A small tracked machine stands on rollers that run inside its rubber tracks.

- The roller's axis is 97 mm above the ground; the track under it is 30 mm thick.
- Guide horns stand 24 mm up from the track's inner face in two rows. Their outer flanks are 33 mm from the track's middle at the root. The roller must straddle them and keep the track in line.
- It turns on two sealed 6005 bearings (25 x 47 x 12 mm), outer faces 110 mm apart. The axle clamps their inner rings' spacers; no clamp force may reach the balls.
- It sits in a channel 130 mm wide inside, whose top is 75 mm above the axis. Over the front roller of each track, the idler's fork slides inside this channel: it is 119 mm wide inside, and its underside is 69.5 mm above the axis.
- Load: up to 1.9 kN when the machine rocks over a kerb. Mud and grit.
- 1,800 a year.

Axle height less track thickness gives a running radius of 67 mm. That leaves 8 mm under the channel's top, but only 2.5 mm under the fork. Two rims, each 10.5 mm wide, run outside the horns with about 7 mm of play at each side. Between them the body narrows to 30 mm radius, 13 mm clear of the horn tips.

Turned from solid bar, this shape would lose more than half its metal. So it is sand cast in iron on its side, with a core for the 38 mm bore, and then turned. The rims' inner faces slope by 5.5 mm, which lets the pattern draw, and 4 mm fillets join them to the waist.

The outer rings turn relative to the load and would creep in a loose seat, so the seats are bored 0.015 mm under 47 mm. One seat is 12 mm deep and the other 12.4 mm. That play keeps the two bearings from being squeezed against each other.

The part in OpenSCAD (millimetres):

```openscad
// Track roller.

$fn = 180;

ROLLER_R = 67;
WHEEL_W = 110;
WHEEL_HUB_R = 30;
WHEEL_BORE = 38;
B6005 = [25, 47, 12, 32];
SEAT_FIT = 0.015;
SEAT_FLOAT = 0.4;
CAST_R = 4;
eps = 0.01;

// [r, z] of a bearing's seat, from its lead-in at the face z = end down to the hole behind it.
function bearing_seat(size, end, hole, lead, deeper) =
    let (seat = (size[1] - SEAT_FIT) / 2, floor_z = end - size[2] - deeper)
    [[seat + lead, end], [seat, end - lead], [seat, floor_z], [hole / 2, floor_z]];

// The points in reverse order, mirrored to the other side of z = 0.
function mirrored(half) = [for (i = [len(half) - 1 : -1 : 0]) [half[i][0], -half[i][1]]];

function both_halves(half) = concat(mirrored(half), half);

WHEEL_SEATS = [for (deeper = [0, SEAT_FLOAT]) bearing_seat(B6005, WHEEL_W / 2, WHEEL_BORE, 0.8, deeper)];
WHEEL_HOLE = concat(WHEEL_SEATS[0], mirrored(WHEEL_SEATS[1]));
ROLLER_HALF = [[WHEEL_HUB_R, 34], [ROLLER_R, 39.5], [ROLLER_R, 50], [WHEEL_HUB_R + 2, WHEEL_W / 2]];

// Half section of the rim and hub; the inside corners of castings get a fillet.
module roller_profile() {
    offset(r = -CAST_R) offset(delta = CAST_R)
        polygon(concat([[0, -WHEEL_W / 2]], both_halves(ROLLER_HALF), [[0, WHEEL_W / 2]]));
}

// Half section of the bore with its bearing seats, open at both faces.
module hole_profile() {
    mouth_r = WHEEL_HOLE[0][0];
    end = WHEEL_W / 2 + eps;
    polygon(concat(
        [[-1, end], [mouth_r, end]],
        WHEEL_HOLE,
        [[mouth_r, -end], [-1, -end]]
    ));
}

rotate_extrude()
    difference() {
        roller_profile();
        hole_profile();
    }
```
